An elevator's lifting screw turns in a pair of ball bearings let into a plate. Something must keep the bearings from rising out of it.

- The bearings, 12 × 28 × 8 mm each, end flush with the plate's top. The outer ring is 28 mm outside and about 23 mm inside; the inner ring is about 17 mm outside.
- The screw, 16 mm in diameter, continues upward through the middle.
- The plate has three evenly spaced M4 threads, 10 mm deep, on a 40 mm circle.
- When the elevator is driven down onto its buffers, the outer rings push up with as much as 1.2 kN.
- Room: a sensor's nut stands 34 mm from the axis, and the lifting nut comes down to 19 mm above the plate.
- 12 a year, in clean air.

The cap has to press on the outer ring only. Its 24 mm bore covers 2 mm of that ring, stays 3.4 mm clear of the turning inner ring and lets the 16 mm screw pass. An outside of 52 mm gives the screw heads a full seat and keeps 8 mm from the sensor's nut.

A flat washer shape does the job, so I laser-cut it from 3 mm 304 sheet and deburr it. Stainless needs no coating. Nor does the cap need turning, since the plate and the bearings, flush with each other, already give it a level seat.

Three M4 screws share the load, 400 N each. They sit 6 mm outside the bearing's edge. A third of the circumference there is 29 mm long, with a section modulus of 29 × 3² / 6 = 44 mm³, so the bending stress is about 400 × 6 / 44 = 55 MPa. Stainless sheet takes that easily.

The part in build123d (millimetres):

```python
"""Bearing cap."""

from functools import cache
from math import cos, radians, sin
from build123d import *

CLEAR = {3: 3.4, 4: 4.5, 5: 5.5, 6: 6.6, 8: 9, 10: 11}  # clearance holes by thread
MIDDLE = ((0, 0),)
UP = (0, 0, 1)
RIGHTWARD = (1, 0, 0)
REARWARD = (0, 1, 0)
WAYS = {"X": RIGHTWARD, "Y": REARWARD, "Z": UP}


def across(axis, level):
    return {"X": Plane.YZ.offset(level), "Y": Plane.XZ.offset(-level), "Z": Plane.XY.offset(level)}[axis]


def circle(d, count, start=0):
    return [(d / 2 * cos(radians(start + k * 360 / count)), d / 2 * sin(radians(start + k * 360 / count))) for k in range(count)]


def disc(d, a, b, at=MIDDLE, axis="Z", inner=0, mode=Mode.ADD):
    with BuildSketch(across(axis, a)) as outline:
        with Locations(*at):
            Circle(d / 2)
            if inner:
                Circle(inner / 2, mode=Mode.SUBTRACT)
    extrude(outline.sketch, b - a, dir=WAYS[axis], mode=mode)


def bore(d, a, b, at=MIDDLE, axis="Z", inner=0):
    disc(d, a, b, at, axis, inner, Mode.SUBTRACT)


CAP_HOLES = circle(40, 3, 90)


@cache
def make_bearing_cap():
    with BuildPart() as cap:
        disc(52, 0, 3, inner=24)
        bore(CLEAR[4], 0, 3, CAP_HOLES)
    return cap.part


result = make_bearing_cap()
```
